Left side wall of the battery bay in a self-driving factory cart; it carries up to 1.2 times the deck's 150 kg load. Datum: on the floor midway between the drive wheels, x left, y rearward, z up, in mm.
- Outer face at x = 118; bulkheads at y = ±157; floor plate's top at z = 51; deck's underside at z = 211.
- Slots of 16.2 x 3.2 await it in the floor plate (y = -50 and 110) and in both bulkheads (z = 128).
- A cross member's upright 16 x 3 tongue enters at y = 85.5, z = 186.
- M6 deck screws at x = 134, y = -145 and 127.
- A pivot pin's hexagon head, 17 across flats, bears on a bracket at x = 118, y = 146, z = 70; it must not turn.
- A 6 mm motor lead crosses at y = 0, z = 70 and moves 10 mm up and down.
- Deck load up to 1,800 N, when the 150 kg stand 190 mm left of the middle, outside the wall. Indoors. 200 a year.

The wall has to be a beam, a screw ledge and a spanner at once. Folded 3 mm S235 does this without tooling. The top turns outward into a flange that reaches x = 150, under the deck screws, with two 8.7 mm holes for M6 clinch nuts.

Tongues at the foot and both ends locate it for welding, and a slot takes the cross member. The motor lead gets an upright slot, 22 x 52 mm, from z = 54 to 106. That leaves 105 mm of wall above it. With 1,800 N at the middle of the 314 mm span, 141 N m on 5,500 mm³ gives about 26 MPa there, even without the flange.

At the rear end an open notch, 17.8 mm high, grips the pin head's flats with 0.8 mm of play, so the nut needs only one tool. A 110 x 60 mm window with 15 mm corners opens the upper front. Upright bending is worst in the 31 mm strip above it. With 1,800 N at the middle of its 110 mm, 50 N m on 480 mm³ gives about 103 MPa, counting neither the flange nor the strip's fixed ends; S235 yields at 235 MPa.

A load outside the wall also tips the deck onto the flange's outer edge, 33.5 mm from the middle of the wall's thickness, and bends the wall sideways with 60 N m. Spread evenly over the 204 mm of wall beside the window, 306 mm³, that gives up to about 197 MPa. This is the weakest place, and a load on a shorter length gives more. So 150 kg, centred 190 mm left of the middle on a first frame, must still show that no bend stays.

CAD program (build123d, mm):

```python
"""Left wall."""

from build123d import *

FRAME = 3
CLINCH = {3: (4.2, 6.3, 1.5), 4: (5.4, 7.9, 2), 5: (6.4, 8.7, 2), 6: (8.7, 11, 4)}  # self-clinching nuts: hole, body, height
TONGUE_L, TONGUE_DEEP, TONGUE_PLAY = 16, 2.5, 0.2  # laser-cut tongues and slots locate the frame's pieces for welding
FLOOR_Z = 48
DECK_Z = 211
FLOOR_TOP = FLOOR_Z + FRAME
DECK_TOP = DECK_Z + FRAME
BULKHEAD_Y = 160  # the bulkheads' outer faces
BAY_Y = BULKHEAD_Y - FRAME
WALL_X = 118
WALL_FLANGE = 32
CROSS_Y = 84
TYRE_D = 140
AXLE_Z = TYRE_D / 2
PIN_HEAD = (17, 6)
ARM_L = 146
UP = (0, 0, 1)
BOTH = (1, -1)
HANGS = (Align.CENTER, Align.CENTER, Align.MAX)


def across(y):
    """Sketch x and z; extrudes forward."""
    return Plane.XZ.offset(-y)


def along(x):
    """Sketch y and z; extrudes to the left."""
    return Plane.YZ.offset(x)


def seat(at, way=UP):
    """The face that a fastener bears on, with its z pointing out of the work."""
    return Plane(at, x_dir=(0, 1, 0) if way[0] else (1, 0, 0), z_dir=way).location


def drill(d, depth, seats):
    with Locations(*seats):
        Cylinder(d / 2, depth, align=HANGS, mode=Mode.SUBTRACT)


def tongues(thickness, seats, depth=TONGUE_DEEP):
    with Locations(*seats):
        Box(TONGUE_L, thickness, depth, align=HANGS)


def slots(thickness, seats):
    with Locations(*seats):
        Box(TONGUE_L + TONGUE_PLAY, thickness + TONGUE_PLAY, FRAME, align=HANGS, mode=Mode.SUBTRACT)


def headings(path):
    return [(Vector(b) - Vector(a)).normalized() for a, b in zip(path, path[1:])]


def left_of(path, distance):
    ways = headings(path)
    lefts = [Vector(-w.Y, w.X) for w in (ways[0], *ways, ways[-1])]
    return [Vector(p) + (a + b) * (distance / (1 + a.dot(b))) for p, a, b in zip(path, lefts, lefts[1:])]


def bent(plane, path, thickness, radius=None):
    """The section of a bent sheet whose metal lies to the left of the path. The inside radius is one thickness unless given, for all bends or for each."""
    ways, near, far = headings(path), left_of(path, 0), left_of(path, thickness)
    radii = radius if isinstance(radius, list) else [radius or thickness] * (len(path) - 2)
    with BuildSketch(plane) as section:
        Polygon(*near, *far[::-1], align=None)
        for k, r in enumerate(radii, 1):
            inner, outer = (far[k], near[k]) if ways[k - 1].cross(ways[k]).Z > 0 else (near[k], far[k])
            fillet(section.vertices().sort_by_distance(inner)[0], r)
            fillet(section.vertices().sort_by_distance(outer)[0], r + thickness)
    return section.sketch


QUARTER_TURN = Rot(0, 0, 90)
WALL_FEET = [seat((s * (WALL_X - FRAME / 2), y, FLOOR_TOP)) * QUARTER_TURN for s in BOTH for y in (-50, 110)]
WALL_ENDS = [seat((s * (WALL_X - FRAME / 2), t * BAY_Y, 128), (0, -t, 0)) * QUARTER_TURN for s in BOTH for t in BOTH]
CROSS_ENDS = [seat((s * (WALL_X - FRAME), CROSS_Y + FRAME / 2, 186), (-s, 0, 0)) * QUARTER_TURN for s in BOTH]
DECK_SCREWS = [seat((s * 134, y, DECK_TOP)) for s in BOTH for y in (-145, 127)]

inner = WALL_X - FRAME
with BuildPart() as wall:
    extrude(bent(across(0), [(WALL_X + WALL_FLANGE, DECK_Z), (inner, DECK_Z), (inner, FLOOR_TOP)], FRAME), BAY_Y, both=True)
    with BuildSketch(along(inner)):
        with Locations((0, AXLE_Z + 10)):  # the motor cable rides in this slot
            SlotOverall(52, 22, rotation=90)
        with Locations((BAY_Y, AXLE_Z)):  # this notch keeps the pivot pin's head from turning
            RectangleRounded(2 * (BAY_Y - ARM_L) + PIN_HEAD[0] + 6, PIN_HEAD[0] + 0.8, 2)
        with Locations((-70, 150)):
            RectangleRounded(110, 60, 15)
    extrude(amount=FRAME, mode=Mode.SUBTRACT)
    drill(CLINCH[6][0], 2 * FRAME, DECK_SCREWS[:2])
    tongues(FRAME, WALL_FEET[:2] + WALL_ENDS[:2])
    slots(FRAME, CROSS_ENDS)

result = wall.part
```
